A reduction gear in a servo has to turn round a fixed post that is in its way: its teeth mesh low, and its pinion sits above the post. Heights are from the deck.

- Post: 6.4 mm across up to 2.8, then 4.8 mm up to 5.4.
- Driving pinion: 11 teeth, module 0.3, 20 degrees, shift +0.5, full teeth from 1.2 to 3.5, centres 9 mm; 22 N at stall.
- On the driving pinion's axis another pinion, 6.95 mm across, starts at 3.6, and a 14.8 mm wheel at 7.7.
- Screw heads below reach 1.3.
- It carries its own pinion on the post's axis: 9 teeth, module 0.4, shift +0.5, tips cut to 3.9 mm from 5.6 to 7.2. Torque 0.16 N m.
- About 900 rpm, greased; 60,000 a year.

A flat wheel can't join teeth at the post's foot to a pinion above its top. I make it a hat: the brim has the teeth, the crown holds the pinion, and the post stands inside.

The brim runs from 1.8 to 3.1, above the screw heads and below the pinion at 3.6. It has 49 teeth with a shift of −0.5, to suit the 9 mm centres. The body is 8.6 mm outside and 7 inside, which clears the post by 0.3 mm and leaves a 0.8 mm wall. The 1.5 mm crown ends at 7.2, half a millimetre below the wheel above.

At 22 N the flanks see about 1200 MPa of Hertz pressure. Quenched and tempered 42CrMo4 is my choice, as it can be cut as it comes and the thin hat avoids the distortion of hardening.

It is turned from bar in one holding, then broached and hobbed. The broached bore grips the pinion's teeth, 0.015 mm tight.

The part in CadQuery (millimetres):

```python
"""Second wheel. A hat that straddles the post: teeth on its brim, its pinion in its crown.

z = 0 is the brim's underside, 1.8 above the deck.
"""

import math
import cadquery as cq


class Gear:
    def __init__(self, module, teeth, shift, tip_d, backlash, angle=20):
        self.module = module
        self.teeth = teeth
        self.shift = shift
        self.tip_d = tip_d
        self.backlash = backlash
        self.angle = angle


FINE_BACKLASH = 0.05  # off the wheel's teeth, for the scatter of the centres in the moulded case
WHEEL_2 = Gear(0.3, 49, -0.5, 15, FINE_BACKLASH)
PINION_2 = Gear(0.4, 9, 0.5, 4.7, 0.02)
WHEEL_PRESS = 0.015
WHEEL_2_T = 1.3
HAT_D = 8.6
HAT_BORE = 7
HAT_H = 5.4
HAT_TOP = 1.5
SEAT_2_D = 3.9
EDGE = 0.2  # broken outer edge of the crown


def polar(r, angle):
    return r * math.cos(angle), r * math.sin(angle)


def root_d(gear):
    return gear.module * (gear.teeth - 2.5 + 2 * gear.shift)


def flank(gear, foot_d=None):
    """Radius and half angle of a tooth at its foot, and at the start, middle and end of its involute."""
    pressure = math.radians(gear.angle)
    base, foot, tip = gear.module * gear.teeth / 2 * math.cos(pressure), (foot_d or root_d(gear)) / 2, gear.tip_d / 2
    at_base = (math.pi / 2 + 2 * gear.shift * math.tan(pressure) - gear.backlash / gear.module) / gear.teeth + math.tan(pressure) - pressure
    rolls = [(r, math.acos(base / r)) for r in (base, (base + tip) / 2, tip)]
    return [(foot, at_base)] + [(r, at_base - math.tan(roll) + roll) for r, roll in rolls]


def teeth(gear, foot_d=None):
    """A gear's outline, with a tooth on +x."""
    side, pitch = flank(gear, foot_d), 2 * math.pi / gear.teeth
    (foot, foot_half), tip = side[0], side[-1][0]
    outline = cq.Workplane("XY").moveTo(*polar(foot, -foot_half))
    for k in range(gear.teeth):
        middle = k * pitch
        rise, fall = ([polar(r, middle + way * half) for r, half in side] for way in (-1, 1))
        outline = (
            outline.lineTo(*rise[1])
            .threePointArc(rise[2], rise[3])
            .threePointArc(polar(tip, middle), fall[3])
            .threePointArc(fall[2], fall[1])
            .lineTo(*fall[0])
            .threePointArc(polar(foot, middle + pitch / 2), polar(foot, middle + pitch - foot_half))
        )
    return outline.close()


def keyed_bore(pinion, seat_d):
    """A wheel's broached bore, which grips its pinion's shortened teeth, and the drill that goes before the broach."""
    bore = Gear(pinion.module, pinion.teeth, pinion.shift, seat_d - WHEEL_PRESS, pinion.backlash, pinion.angle)
    return bore, math.ceil(root_d(pinion) * 10 + 0.5) / 10


BORE_2 = keyed_bore(PINION_2, SEAT_2_D)

crown = (
    cq.Workplane("XY", origin=(0, 0, WHEEL_2_T))
    .circle(HAT_D / 2)
    .extrude(HAT_H - WHEEL_2_T)
    .faces(">Z")
    .chamfer(EDGE)
)
hollow = cq.Workplane("XY").circle(HAT_BORE / 2).extrude(HAT_H - HAT_TOP)

result = (
    teeth(WHEEL_2)
    .extrude(WHEEL_2_T)
    .union(crown)
    .cut(hollow)
    .cut(teeth(*BORE_2).extrude(HAT_H))
)
```
